In a robot's wrist, a belt pulley drives the cam of a strain wave reducer through this shaft. Positions run outward from the inner face of the smallest bearing.

- Ball bearing 4 × 9 × 4 mm, from 0 to 4 mm, free to float in its housing.
- Reducer cam: 8 mm bore, from 10.9 to 22 mm, set screw at 13.4 mm. It thrusts with 64 N either way.
- Lip seal for a 10 mm shaft, from 23.1 to 26.1 mm, slid on from the inner end.
- Ball bearing 8 × 16 × 5 mm, from 27.1 to 32.1 mm, fixed in its housing; it must take the thrust.
- Pulley: 8 mm bore, from 33.4 to 42.8 mm, set screw at 38.1 mm.
- Both hubs have a keyway for a 2 × 2 × 8 mm key, a quarter turn from the M3 set screw.
- Torque: 0.5 N m steady, 1 N m at peak, up to 3,420 rpm. Belt pull about 100 N.
- 1,500 a year.

Thrust decides this shape. Between cam and main bearing I leave a 10 mm collar: the cam pushes outward on one end of it, and the other end rests on the bearing's inner ring. For inward thrust there are two grooves for snap rings, one behind the cam and one outside the bearing. The small bearing carries no thrust and can float.

The same collar is the seal's track, so it is hardened and ground. Its inner edge tapers from 9 mm at 20°, to let the lip slide on. The rest is 8 mm, stepping down to 4 mm at the inner end, where the ring sits tight.

Each hub gets a keyway for the torque and a flat for its set screw, a quarter turn apart so that neither cuts into the other. At peak a key sees 1 / 0.004 = 250 N. Belt pull bends the outer groove by only about 14 MPa. I turn the shaft from 42CrMo4 bar, which hardens well at the track.

The model, in CadQuery:

```python
"""Bend shaft, along z, which points outward. The small bearing's inner face, from which the brief counts, lies at z = 35.2."""

import math
import cadquery as cq

LEAD_IN = 0.5
TIGHT = 0.01
SEAL_CONE = 20

CUP_DEPTH = 21.4
CUP_BOSS = 3.6
BEND_SHAFT_SEAL = (10, 16, 3)
SHAFT_SNAP = (7.6, 10.2)
SNAP_SLOT = 1.1
SHAFT_D, FLAT_AT = 8, 3.5  # the wrist's shafts and their set screw flats
KEY_W = 2
KEY_L = 8
KEY_FLOOR = 2.8
SPLINE_Y = 51
CUP_Y = SPLINE_Y - CUP_DEPTH
HUB_BEARING_Y = CUP_Y + CUP_BOSS + 2
GENERATOR_Y = (46.1, 57.2)
CAP_BEARING_Y = (62.3, 67.3)
SHAFT_FLATS = [(46.5, 51), (70, 77)]
SHAFT_KEYS = [52, 73.3]

tip_r = (4 + TIGHT / 2) / 2
shaft_r = SHAFT_D / 2
snap_r = SHAFT_SNAP[0] / 2
seal_r = BEND_SHAFT_SEAL[0] / 2
cone_r = 9 / 2  # the radius to which the edge tapers for the lip seal

# Corners (radius, z) from start to end, with every edge that stands out chamfered.
BEND_SHAFT = [
    (0, HUB_BEARING_Y),
    (tip_r - LEAD_IN, HUB_BEARING_Y),
    (tip_r, HUB_BEARING_Y + LEAD_IN),
    (tip_r, HUB_BEARING_Y + 4),
    (2.5, HUB_BEARING_Y + 4),
    (2.6, HUB_BEARING_Y + 4.1),
    (2.6, 40),
    (shaft_r - 0.3, 40),
    (shaft_r, 40.3),
    (shaft_r, GENERATOR_Y[0] - SNAP_SLOT),
    (snap_r, GENERATOR_Y[0] - SNAP_SLOT),
    (snap_r, GENERATOR_Y[0]),
    (shaft_r, GENERATOR_Y[0]),
    (shaft_r, GENERATOR_Y[1]),
    (cone_r, GENERATOR_Y[1]),
    (seal_r, GENERATOR_Y[1] + (seal_r - cone_r) / math.tan(math.radians(SEAL_CONE))),
    (seal_r, CAP_BEARING_Y[0] - 0.2),
    (seal_r - 0.2, CAP_BEARING_Y[0]),
    (shaft_r, CAP_BEARING_Y[0]),
    (shaft_r, CAP_BEARING_Y[1]),
    (snap_r, CAP_BEARING_Y[1]),
    (snap_r, CAP_BEARING_Y[1] + SNAP_SLOT),
    (shaft_r, CAP_BEARING_Y[1] + SNAP_SLOT),
    (shaft_r, 78 - LEAD_IN),
    (shaft_r - LEAD_IN, 78),
    (0, 78),
]

piece = cq.Workplane("XZ").polyline(BEND_SHAFT).close().revolve(360, (0, 0), (0, 1))

# For each hub a flat for its set screw and, a quarter turn on, the keyway that drives it.
for z0, z1 in SHAFT_FLATS:
    flat = cq.Workplane("YZ", origin=(FLAT_AT, 0, (z0 + z1) / 2)).rect(14, z1 - z0).extrude(1)
    piece = piece.cut(flat)

key_seat = cq.Plane(origin=(0, KEY_FLOOR, 0), xDir=(0, 0, 1), normal=(0, 1, 0))
keyways = (
    cq.Workplane(key_seat)
    .pushPoints([(z, 0) for z in SHAFT_KEYS])
    .slot2D(KEY_L, KEY_W)
    .extrude(2)
)

result = piece.cut(keyways)
```
